The control panel of a toy kitchen closes the front between the worktop and the doors, and carries three knobs that a child turns.

Measured from the left upright's inner face, the worktop's underside and the cabinet's front plane:
- The two uprights stand 474 mm apart and can be drilled from outside.
- Knob axes are at 60, 306 and 414 mm, all 46 mm down. Knobs are 44 mm across.
- Each knob turns on an 8 mm sleeve through the panel. Washers 16 mm across in front and 12 mm behind rub on its faces.
- A partition between 214 and 226 mm stands 16 mm behind the front plane. Its shoulder comes forward 92 mm down.
- Door tops are 94 mm down.
- The left knob is a timer with eight positions all round. The others read off, half and full over the right half turn.
- A knob may be pulled with 90 N.
- Indoor use, wiped with a damp cloth. 20,000 a year.

The panel is a beam between two uprights with three bearings in it. I route it from 12 mm MDF and paint it: 474 × 92 mm, filling the space down to the partition's shoulder and staying 4 mm clear of the partition behind.

The worst pull is on the middle knob. There 90 × 306 × 168 / 474 is 9,800 N mm, and the section beside the hole gives about 5 MPa, well within MDF.

The knob holes are 8.5 mm, so an 8 mm sleeve turns freely. Each end has a 6.1 mm dowel hole and a 2.8 mm screw pilot, 32 mm apart, so the panel cannot twist. The dowel leaves 3 mm of board on either side.

The scales are cut 1 mm deep and 1.5 mm wide, so they do not wear off. They begin at least 28 mm from the axis, clear of the knob's 22 mm radius. The timer has eight ticks. The other two have three ticks with arcs between them.

The part in FreeCAD (millimetres):

```python
"""Fascia, lying on its back: the origin is its lower left corner, y runs up to the worktop and the front face is at z = 12.

BASE_H and FASCIA_Z are heights above the floor. RIGHT_WALL_X and the x of KNOBS count from the cabinet's outer left side, 12 mm left of the upright's inner face.
"""

import math

import FreeCAD as App
import Part
from FreeCAD import Vector

T = 12
PLAY = 0.5
TICK_W, TICK_DEEP = 1.5, 1
BASE_H = 484
FASCIA_Z = 392
RIGHT_WALL_X = 486
MAIN_W = RIGHT_WALL_X - T
KNOB_Z = (FASCIA_Z + BASE_H) / 2
KNOBS = {72: 165, 318: 235, 426: 150}  # x: where the pointer stands, clockwise from the top
JOURNAL_D = 8
KINDS = {  # length, pilot hole
    "Panel screw": (35, 2.8),
    "Dowel": (30, 6.1),
}
DOWEL_IN = 7.5
PAIR = 16  # from their middle
MID = T / 2


def ticks(x, y, start, step, count, inner, outer):
    r = TICK_W / 2
    outline = Part.Wire([
        Part.LineSegment(Vector(inner, -r, 0), Vector(outer, -r, 0)).toShape(),
        Part.Arc(Vector(outer, -r, 0), Vector(outer + r, 0, 0), Vector(outer, r, 0)).toShape(),
        Part.LineSegment(Vector(outer, r, 0), Vector(inner, r, 0)).toShape(),
        Part.Arc(Vector(inner, r, 0), Vector(inner - r, 0, 0), Vector(inner, -r, 0)).toShape(),
    ])
    tick = Part.Face(outline).extrude(Vector(0, 0, TICK_DEEP))
    return [
        tick.rotated(Vector(0, 0, 0), Vector(0, 0, 1), start + i * step).translated(Vector(x, y, T - TICK_DEEP))
        for i in range(count)
    ]


def arc_groove(x, y, radius, start, sweep):
    def at(r, angle):
        return Vector(r * math.cos(math.radians(angle)), r * math.sin(math.radians(angle)), 0)

    inner, outer = radius - TICK_W / 2, radius + TICK_W / 2
    middle, end = start + sweep / 2, start + sweep
    end_tip = at(radius, end) + at(TICK_W / 2, end + 90)
    start_tip = at(radius, start) + at(TICK_W / 2, start - 90)
    outline = Part.Wire([
        Part.Arc(at(outer, start), at(outer, middle), at(outer, end)).toShape(),
        Part.Arc(at(outer, end), end_tip, at(inner, end)).toShape(),
        Part.Arc(at(inner, end), at(inner, middle), at(inner, start)).toShape(),
        Part.Arc(at(inner, start), start_tip, at(outer, start)).toShape(),
    ])
    groove = Part.Face(outline).extrude(Vector(0, 0, TICK_DEEP))
    return groove.translated(Vector(x, y, T - TICK_DEEP))


TIMER, *CONTROLS = [(x - T, KNOB_Z - FASCIA_Z) for x in KNOBS]

w = MAIN_W
h = BASE_H - FASCIA_Z
t = T

# Panel with the holes for the knobs
panel = Part.makeBox(w, h, t)
for x, y in [TIMER, *CONTROLS]:
    panel = panel.cut(Part.makeCylinder((JOURNAL_D + PLAY) / 2, t + 2, Vector(x, y, -1)))

# Dials
panel = panel.cut(ticks(*TIMER, 0, 45, 8, 30, 34))
for control in CONTROLS:
    panel = panel.cut(ticks(*control, -90, 90, 3, 29, 34))
    for start in (10, -80):
        panel = panel.cut(arc_groove(*control, 30, start, 70))

# Pilot and dowel holes in both ends
for kind, grip, y in (("Panel screw", T, h / 2 - PAIR), ("Dowel", DOWEL_IN, h / 2 + PAIR)):
    length, pilot = KINDS[kind]
    depth = length - grip + 2
    panel = panel.cut(Part.makeCylinder(pilot / 2, depth, Vector(0, y, MID), Vector(1, 0, 0)))
    panel = panel.cut(Part.makeCylinder(pilot / 2, depth, Vector(w, y, MID), Vector(-1, 0, 0)))

result = panel
Part.show(result)
```
